Where the fingers pull on a hand grip strengthener, its hard lever needs a soft, sweat-proof face that cannot creep or peel under 440 N. Measured from the lever's inner face, the hard spine under this face ends 14.4 mm forward and is about 16 mm thick at mid-grip. The free length is about 79 mm, between steps in the lever. Two lengthwise slots in the spine, 2.6 mm wide and 77 mm long with a 3.6 mm rib between them, are open to the front and end 3.6 mm from the inner face. Holes of 2.4 mm lead into them from both sides at two places, 20 mm apart. One more slot, 4.6 × 9 mm, lies at the lever's tip. Four adult fingers must find their places; 200,000 a year.

A glued sleeve would creep under sweat and pull, so the pad is TPE injected over the finished lever in a second tool. The rubber runs into the two long slots and through the side holes, and so locks itself in place. It also fills the slot at the tip.

Four hollows at 20 mm pitch place the fingers. Over the spine the rubber is about 1.9 mm thick in the hollows, but 2.4 mm in the one farthest from the tip, and 4.9 mm at the crests between them. On the flat sides it is 1.7 mm thick and stands 0.3 mm proud of the lever, so the hand feels rubber first. Both ends stop against steps in the lever, which leaves no thin edge to peel. One side has a small round dimple, 2.2 mm across.

The part in FreeCAD (millimetres):

```python
"""Finger pad.

The origin is the lever's pivot, midway through its thickness: x points from the fingers' side to the inner face, y away from the tip.
GRIP moves the origin to the inner face and turns y along it.
"""

import FreeCAD as App
import Part
from FreeCAD import Vector
from math import atan, cos, degrees, radians, sin, tan

HALF, FULLNESS, DRAFT = 10, 2.4, 0.6  # half thickness at the pivot; a fullness of 2 would be an ellipse
FINGER = [(-28.4, -105.1, 8.8, -34.5, -96.6, 1), (-17.6, -10.5, 9.5, -23.9, -1.8, 16), (-1, -10.5, 1, -2, -1.8, 0.3),
          (-1, 9.2, 1, -2, 0.8, 0.3), (-60, 10.1, 1, -59, 1.5, 0.3), (-60, -10, 1, -59, -1.4, 0.3),
          (-37.2, -10.3, 6.5, -27.4, -1.7, 14), (-46.6, -102.9, 8.8, -37.7, -96.2, 1)]
FINGER_TAPER = 0.014
GRIP = App.Placement(Vector(-17.6, -10.5, 0), App.Rotation(Vector(0, 0, 1), -6.5))
PAD_EDGE = [(-26, -7.6, 0), (-9.2, -5, 7.5), (-8, -85, 6.5), (-26, -86.3, 0)]
PAD_HOLLOW, PAD_CREST, PAD_FIRST, PAD_PITCH, PAD_SKIN, PAD_PROUD = -15.3, -20, -15.5, 20, 1.4, 0.3
DIMPLE, DIMPLE_D = (-33, -18.5, 9), 2.2
SPINE_FRONT, SPINE_CROWN, SPINE_FLARE, SPINE_RIB = -14.4, -9.9, [(-20.4, -1, 1), (-14.4, -14.5, 20)], 3.6
CORING_X, CORING_Y, CORING_W = -3.6, (-93, -16), 2.6
TIP_CORING_Y, TIP_CORING_W = (-100, -91), 4.6  # a tongue of the rubber fills the tip's core, flush with its front
KEYS, KEY_X, KEY_D = (-55, -75), -10.4, 2.4


def outline(corners, placement):
    """A wire through corners (x, y, radius), rounded at each."""
    points = [placement.multVec(Vector(x, y, 0)) for x, y, _ in corners]
    arcs = []
    for k, point in enumerate(points):
        back, ahead = ((points[(k + step) % len(points)] - point).normalize() for step in (-1, 1))
        radius = corners[k][2]
        half_angle = back.getAngle(ahead) / 2
        reach = radius / tan(half_angle)
        middle = point + (back + ahead).normalize() * (radius / sin(half_angle) - radius)
        arcs.append((point + back * reach, middle, point + ahead * reach))
    edges = []
    last = arcs[-1][2]
    for (start, middle, end), (_, _, radius) in zip(arcs, corners):
        edges.append(Part.LineSegment(last, start).toShape())
        if radius:
            edges.append(Part.Arc(start, middle, end).toShape())
        last = end
    return Part.Wire(edges)


def pillow(corners, taper, half=HALF):
    """A handle's body: full and round from its outline up to a flat crown on either side."""
    levels = []
    for angle in range(-90, 91, 15):
        c, s = cos(radians(angle)), sin(radians(angle))
        r = (abs(c) ** FULLNESS + abs(s) ** FULLNESS) ** (-1 / FULLNESS)
        level = App.Placement(Vector(0, 0, r * s * half), App.Rotation(Vector(1, 0, 0), degrees(atan(r * s * taper))))
        levels.append(outline([[top + (rim - top) * r * c for rim, top in zip(k[:3], k[3:])] for k in corners], level))
    return Part.makeLoft(levels, True, False, False, 8)


def pad_region():
    """The pad's bed, widening to both sides of the parting."""
    depth = 14
    edge = outline(PAD_EDGE, GRIP)
    wide = edge.makeOffset2D(depth * tan(radians(DRAFT)), 2).Wires[0].translated(Vector(0, 0, depth))
    upper = Part.makeLoft([edge, wide], True, True)
    return upper.fuse(upper.mirror(Vector(0, 0, 0), Vector(0, 0, 1)))


def grip_point(x, y, z=0):
    return GRIP.multVec(Vector(x, y, z))


def on_grip(corners):
    return [(*grip_point(x, y)[:2], r, *grip_point(u, v)[:2], q) for x, y, r, u, v, q in corners]


def spine():
    """The grip's hard core under the pad, with holes into its slots that key the rubber"""
    front = [(x, y, r, SPINE_CROWN + (x - SPINE_FRONT) / 10, y, r) for x, y, r in SPINE_FLARE]
    corners = [(5, -95, 1, 4, -94, 0.5), (5, -1, 1, 4, -1, 0.5), *front, (SPINE_FRONT, -95, 1, SPINE_CROWN, -94, 0.5)]
    body = pillow(on_grip(corners), FINGER_TAPER, HALF - PAD_SKIN)
    for y in KEYS:
        for side in (1, -1):
            foot = grip_point(KEY_X, y, side * (SPINE_RIB + CORING_W) / 2)
            body = body.cut(Part.makeCone(KEY_D / 2, KEY_D / 2 + 0.15, 8, foot, Vector(0, 0, side)))
    return body


def slot(low, high, z, width, radius, depth=55):
    """One of the grip's slots, widening as it goes."""
    across = App.Rotation(Vector(0, 1, 0), Vector(0, 0, 1), Vector(1, 0, 0))
    ends = []
    for x, spread in ((-20, 0), (-20 - depth, depth * tan(radians(0.5)))):
        a, b, r = (high - low) / 2 + spread, width / 2 + spread, radius + spread
        placement = App.Placement(Vector(x, (low + high) / 2, z), across)
        ends.append(outline([(a, b, r), (-a, b, r), (-a, -b, r), (a, -b, r)], placement))
    return Part.makeLoft(ends, True, True)


def grip_cores():
    """What the slides take out of the grip: its slots"""
    slots = slot(*TIP_CORING_Y, 0, TIP_CORING_W, 0.4)
    for side in (1, -1):
        slots = slots.fuse(slot(*CORING_Y, side * (SPINE_RIB + CORING_W) / 2, CORING_W, 1.2))
    box = Part.makeBox(100, 200, 60)
    box.Placement = GRIP * App.Placement(Vector(CORING_X - 100, -150, -30), App.Rotation())
    return slots.common(box)


def pad_blank():
    """The pad's outside, with four hollows for the fingers."""
    waves = [(PAD_CREST if k % 2 else PAD_HOLLOW, PAD_FIRST - k * PAD_PITCH / 2, 6.5 if k % 2 else 9) for k in range(7)]
    front = [(-17.5, -3, 1), (-21.3, -8.3, 1.2), *waves, (-19.8, -84.8, 1.6), (-15.5, -89, 1)]
    corners = [(2, -89, 1, 1, -88, 0.5), (2, -3, 1, 1, -4, 0.5),
               *[(x, y, r, -9.5 + (x - PAD_HOLLOW) / 5, min(max(y, -88), -4), r / 2 if r < 2 else 2 * r) for x, y, r in front]]
    dimple = Part.makeCone(DIMPLE_D / 2 - 0.2, DIMPLE_D / 2 + 0.2, 2, Vector(*DIMPLE), Vector(0, 0, 1))
    return pillow(on_grip(corners), FINGER_TAPER, HALF + PAD_PROUD).common(pad_region()).cut(dimple)


hard_core = spine()
finger = pillow(FINGER, FINGER_TAPER).cut(pad_region().cut(hard_core))
filling = finger.common(grip_cores())  # what fills the slots

result = pad_blank().cut(hard_core).fuse(filling).removeSplitter()
Part.show(result)
```
